A drone's motor sits on a hollow pod that is open below. The pod needs a bottom that shuts its edges yet leaves the motor's four screws, and air vents reaching 18.4 mm from the centre, open from underneath. Measure from the centre of that opening, at the pod's lower rim. The motor's axis lies 3.5 mm inward of it, with the four screws on a 19 mm circle.

The rim reaches 26.9 mm outward, 21.9 mm inward and 23.1 mm to either side. Holes for 1.6 mm countersunk screws lie on a 36 mm square. Inside there are 23.4 mm up to the pod's deck, and the side walls stand 21.4 mm from the centre, the inward wall 20.2 mm. On one side a screw block comes in to 18.4 mm, between 0.2 and 5.8 mm outward. Beside it, 5.5 mm inward, three motor leads of 2.4 mm pass out through the wall. Two pockets, open below and into the pod, run inward past the rim into the pod's neck: they lie 7.4 to 13 mm either side of the middle and reach 28 mm inward. The part sees propeller wash, dust and knocks on landing, but no flight load. Yearly need: 12,000.

Two jobs, shutting the rim and keeping the middle open, suggest a flat flange with a sleeve standing on it. It is one moulding in glass-filled nylon.

The flange is 1.2 mm thick and follows the pod's rim almost flush, without overhanging it. That outline alone would leave the two neck pockets open for about 6 mm past its inward edge, so a tongue covers them, reaching 29 mm inward, 26 mm wide at the flange and 21 mm at the tip. The neck's underside rises to either side, and a flat tongue would leave up to 1.7 mm open at the pockets' outer corners. The tongue therefore curves with the neck. It is 1 mm thick and lies 0.2 mm clear, so that the flange seats first. The sleeve's bore is 37 mm at the rim and about 36.5 mm at the top, which leaves the motor's screws in view and hides only the outermost 0.1 mm of the vents. The screws can be tightened with the closure in place. Bore and outside taper together, so the wall stays at 1.2 mm and both halves of the mould release.

At 22.6 mm high, the sleeve stops 0.8 mm below the deck, and the flange always seats first. A full ring would hit the screw block and trap the leads. A notch 18 mm wide at the top clears both, and its sides taper by 3° toward the flange. The four screw heads are countersunk, so nothing stands below the pod to catch on landing.

CAD program (FreeCAD, mm):

```python
"""Pod closure."""

import math

import FreeCAD as App
import Part
from FreeCAD import Vector

DRAFT, BORE_DRAFT = 1, 0.6
WELL_X, WELL_D = 3.5, 37
POD_NOSE, POD_BACK, POD_HALF, POD_CORNER = 27, 22, 23.2, (19.5, 21.5)     # from the middle of the well
POD_RIM = 12.5                      # below the arm's axis
TUBE_D = 25
FLARE_X, FLARE_W = -29, 30          # the neck is round from here inward, and so wide where it leaves the pod
POD_HOLES = 36
CLOSURE_T, SLEEVE_WALL, SLEEVE_H = 1.2, 1.2, 22.6
TONGUE_REACH, TONGUE_ROOT_W, TONGUE_TIP_W = 29, 26, 21      # reach from the middle of the well
TONGUE_GAP = 0.2                    # under the neck, so that the flange seats first
SMALL_HOLE = 1.8
SMALL_HEAD = 3
DRAFT_SLOPE = math.tan(math.radians(DRAFT))
BORE_SLOPE = math.tan(math.radians(BORE_DRAFT))


def polar(radius, angle):
    return radius * math.cos(math.radians(angle)), radius * math.sin(math.radians(angle))


def grid(dx, dy):
    return [(i * dx / 2, j * dy / 2) for i in (-1, 1) for j in (-1, 1)]


POD_CORNERS = [(WELL_X + x, y) for x, y in grid(POD_HOLES, POD_HOLES)]


def toward(start, target, distance):
    """The point at a distance from start, in the direction of target."""
    return start + (target - start).normalize() * distance


def polygon(points, z):
    """A closed wire through (x, y) points at height z."""
    corners = [Vector(x, y, z) for x, y in points]
    return Part.makePolygon(corners + corners[:1])


def square_to_round(x0, width, height, x1, d):
    """A blend along x from a rectangle to a circle."""
    corners = [Vector(x0, *c) for c in ((width / 2, height / 2), (-width / 2, height / 2), (-width / 2, -height / 2), (width / 2, -height / 2))]
    rim = [Vector(x1, *polar(d / 2, a)) for a in range(45, 450, 45)]
    square = Part.makePolygon(corners + corners[:1])
    circle = Part.Wire([Part.Arc(*rim[2 * k:2 * k + 3]).toShape() for k in range(4)])
    return Part.makeLoft([square, circle], True, True)


def pod_outline(inset=0.0, z=0.0):
    """The pod's outline with rounded corners, drawn in by the draft at z."""
    nose, back, half = WELL_X + POD_NOSE - inset, WELL_X - POD_BACK + inset, POD_HALF - inset
    x, y = WELL_X + POD_CORNER[0] - inset / 2, POD_CORNER[1] - inset
    back_r, front_r = 3.2 - inset, 1.5
    shrink = abs(z) * DRAFT_SLOPE

    front = Part.Circle(Vector(x, -y, 0), Vector(nose, 0, 0), Vector(x, y, 0))
    side = Part.Circle(Vector(x, y, 0), Vector(WELL_X, half, 0), Vector(back, y, 0))
    front_c, side_c = front.Center, side.Center

    # centres of the corner roundings
    bx = back + back_r
    back_corner = Vector(bx, side_c.y + math.sqrt((side.Radius - back_r) ** 2 - (bx - side_c.x) ** 2), 0)
    a, b = side.Radius - front_r, front.Radius - front_r
    span = (front_c - side_c).Length
    along = (a ** 2 - b ** 2 + span ** 2) / (2 * span)
    u = (front_c - side_c).normalize()
    front_corner = side_c + u * along + Vector(u.y, -u.x, 0) * math.sqrt(a ** 2 - along ** 2)

    # points where the arcs meet
    p1 = toward(front_c, front_corner, front.Radius - shrink)
    p2 = toward(side_c, front_corner, side.Radius - shrink)
    p3 = toward(side_c, back_corner, side.Radius - shrink)
    p4 = Vector(back + shrink, back_corner.y, 0)
    upper = [
        (p1, toward(front_corner, (p1 + p2) * 0.5, front_r - shrink), p2),
        (p2, side_c + Vector(0, side.Radius - shrink, 0), p3),
        (p3, toward(back_corner, (p3 + p4) * 0.5, back_r - shrink), p4),
    ]
    lower = [tuple(Vector(p.x, -p.y, 0) for p in reversed(arc)) for arc in reversed(upper)]

    edges = [Part.Arc(lower[-1][2], Vector(nose - shrink, 0, 0), p1).toShape()]
    edges += [Part.Arc(*arc).toShape() for arc in upper]
    edges.append(Part.LineSegment(p4, lower[0][0]).toShape())
    edges += [Part.Arc(*arc).toShape() for arc in lower]
    return Part.Wire(edges).translated(Vector(0, 0, z))


def neck_tongue():
    """Shuts the neck's two pockets; both its faces follow the neck's underside."""
    back = WELL_X - POD_BACK
    neck = square_to_round(back + 0.5, FLARE_W, TUBE_D - 0.2, FLARE_X, TUBE_D)
    root, tip = back + 0.4, WELL_X - TONGUE_REACH       # the root lies inside the flange
    flare = (TONGUE_ROOT_W - TONGUE_TIP_W) / 2 / (root - tip)

    def plan(z):
        inset = (3 - z) * DRAFT_SLOPE
        x0, x1 = root - inset, tip + inset
        w0, w1 = [TONGUE_ROOT_W / 2 - flare * (root - x) - inset * math.hypot(1, flare) for x in (x0, x1)]
        return polygon([(x0, -w0), (x0, w0), (x1, w1), (x1, -w1)], z)

    tongue = Part.makeLoft([plan(3), plan(-3)], True, True)
    tongue = tongue.common(neck.translated(Vector(0, 0, POD_RIM - CLOSURE_T)))
    return tongue.cut(neck.translated(Vector(0, 0, POD_RIM - TONGUE_GAP)))


def countersinks(points, z):
    """Holes for the 1.6 mm countersunk screws, from the face at z."""
    depth = (SMALL_HEAD - SMALL_HOLE) / 2 + 0.05
    head = Part.makeCone(SMALL_HEAD / 2 + 0.05, SMALL_HOLE / 2, depth)
    shank = Part.makeCylinder(SMALL_HOLE / 2, 3 - depth, Vector(0, 0, depth))
    hole = head.fuse(shank)
    return [hole.translated(Vector(x, y, z)) for x, y in points]


def well():
    mouth = Part.makeCone(WELL_D / 2 + 0.3, WELL_D / 2, 0.3, Vector(WELL_X, 0, -CLOSURE_T))
    bore = Part.makeCone(WELL_D / 2, WELL_D / 2 - SLEEVE_H * BORE_SLOPE, SLEEVE_H + CLOSURE_T - 0.3, Vector(WELL_X, 0, 0.3 - CLOSURE_T))
    return mouth.fuse(bore)


def sleeve_window():
    """Narrows downward by 3 degrees a side."""
    wires = []
    for z in (SLEEVE_H, 0):
        inset = (SLEEVE_H - z) * math.tan(math.radians(3))
        x, y = 18 / 2 - inset, 12 / 2 - inset
        corners = [(-x, -y), (x, -y), (x, y), (-x, y)]
        wires.append(polygon([(WELL_X - 1 + cx, -WELL_D / 2 + cy) for cx, cy in corners], z))
    return Part.makeLoft(wires, True, True)


def make_pod_closure():
    """Shuts the pod from below and lines the well. The origin lies level with the pod's rim on the motor's axis,
    3.5 mm inward of the well's middle; x points outward and z up into the pod."""
    flange = Part.makeLoft([pod_outline(0.15), pod_outline(0.15, -CLOSURE_T)], True, True)
    sleeve_r = WELL_D / 2 + SLEEVE_WALL
    sleeve = Part.makeCone(sleeve_r, sleeve_r - BORE_SLOPE * SLEEVE_H, SLEEVE_H, Vector(WELL_X, 0, 0))
    sleeve = sleeve.cut(sleeve_window())                # open toward the screw block and the leads
    closure = flange.fuse(neck_tongue()).fuse(sleeve)
    closure = closure.cut(well())
    for hole in countersinks(POD_CORNERS, -CLOSURE_T):
        closure = closure.cut(hole)
    return closure.removeSplitter()


result = make_pod_closure()
Part.show(result)
```
